To park a loader, a spring pushes this plunger into a slot of the wheel's 8 mm disc, and oil at up to 180 bar draws it back. Inboard from the disc's near face, an 18 mm guide runs from 7 to 63 mm, a 28 mm bore begins at an annular stop at 82 mm, and a flat cap that seats the spring lies at 126 mm; a rim sheet lies directly behind the disc. The spring is 20 mm across, 48 mm long when free, with a rate of 17.6 N/mm, and must not be squeezed below 28 mm. The slots are 20 mm wide and 28 mm long, the wheel can press sideways with 10 kN, at least 2 mm must be clear when released, and mud reaches the tip; 1,200 a year.

Pin and piston are one piece, turned in one holding so that they share an axis, from stainless 420 for the mud, then hardened and ground to 17.96 and 27.96 mm.

Travel is 10 mm between cap and stop. Released, the tip stands 3 mm off the disc; applied, it is 7 mm into the slot and 1 mm short of the rim.

At 10 kN the load acts about 3 mm into the disc, 10 mm from the guide: 100 N m on 569 mm³ is 176 MPa. The pin's sides are straight, so the load doesn't push it out.

The piston is 34 mm long and hollowed 30 mm deep, so the released spring lies wholly inside it. It pushes with 317 N then, and 141 N when applied.

Two O-ring grooves shut in the oil. The ring between the two diameters is 361 mm², so 12 bar gives 433 N, enough to beat the spring.

The model, in OpenSCAD:

```openscad
// Brake plunger. Greased. The piston's face, on z = 0, is its stop when applied.

$fn = 96;

COVER_X = 93;
COVER_L = 31;
WEAR_L = 15;
GEAR_L = 55;
DISTRIBUTOR_L = 8;
HOUSING_L = 179;
WEAR_X = COVER_X + COVER_L;
GEAR_X = WEAR_X + WEAR_L;
DISTRIBUTOR_X = GEAR_X + GEAR_L;
HOUSING_X = DISTRIBUTOR_X + DISTRIBUTOR_L;
MOUNT_X = HOUSING_X + HOUSING_L;
EDGE = 0.5;  // broken edges and lead-ins
GROOVE_W = 2.7;
TAPER_Z = 196;
HUB_X = HOUSING_X + TAPER_Z;
HUB_FACE = 38;
DISC_X = HUB_X + HUB_FACE;  // the hub's face
BRAKE_STROKE = 10;
BRAKE_CLEAR = 3;  // released, the plunger's tip stands so far off the disc
PLUNGER_D = 18;
PISTON_D = 28;
PISTON_L = 34;
PLUNGER_PLAY = 0.04;
PLUNGER_ROOT = 1;
BRAKE_SPRING_L = 30;
BRAKE_SPRING_ROOM = 21;
SLIDING_GROOVE = 1.65;
RING_LANDS = [[PLUNGER_D, 36], [PISTON_D, -5]];  // the grooves' middles, from the piston's face
PISTON_STOP = 27;
PISTON_X = MOUNT_X - PISTON_STOP - BRAKE_STROKE;  // its face
PLUNGER_L = DISC_X - BRAKE_CLEAR - PISTON_X;
eps = 0.01;

pin = PLUNGER_D - PLUNGER_PLAY;
piston = PISTON_D - PLUNGER_PLAY;

// Half sections: x is the radius, y the height.

module piston_section() {
    r = piston / 2;
    polygon([
        [0, -PISTON_L], [r - EDGE, -PISTON_L], [r, -PISTON_L + EDGE],
        [r, -EDGE], [r - EDGE, 0], [0, 0]
    ]);
}

module pin_section() {
    r = pin / 2;
    polygon([
        [0, -eps], [r, -eps], [r, PLUNGER_L - 2 * EDGE],
        [r - 2 * EDGE, PLUNGER_L], [0, PLUNGER_L]
    ]);
}

// The fillet between the pin and the piston's face
module root_section() {
    difference() {
        translate([pin / 2 - eps, -eps])
            square(PLUNGER_ROOT + eps);
        translate([pin / 2 + PLUNGER_ROOT, PLUNGER_ROOT])
            circle(PLUNGER_ROOT);
    }
}

// The spring's room, with a rounded end and a chamfered mouth
module spring_section() {
    r = BRAKE_SPRING_ROOM / 2;
    end = BRAKE_SPRING_L - PISTON_L;
    hull() {
        translate([-eps, -PISTON_L - eps])
            square([r + eps, eps]);
        translate([-eps, end - EDGE])
            square([eps, EDGE]);
        translate([r - EDGE, end - EDGE])
            circle(EDGE);
    }
    polygon([
        [-eps, -PISTON_L - eps], [r + EDGE + eps, -PISTON_L - eps],
        [r, -PISTON_L + EDGE], [-eps, -PISTON_L + EDGE]
    ]);
}

module groove_section() {
    offset(r = EDGE)
        square([2 * (SLIDING_GROOVE - EDGE), GROOVE_W - 2 * EDGE], center = true);
}

rotate_extrude()
    difference() {
        union() {
            piston_section();
            pin_section();
            root_section();
        }
        spring_section();
        for (land = RING_LANDS)
            translate([land[0] / 2, land[1]])
                groove_section();
    }
```
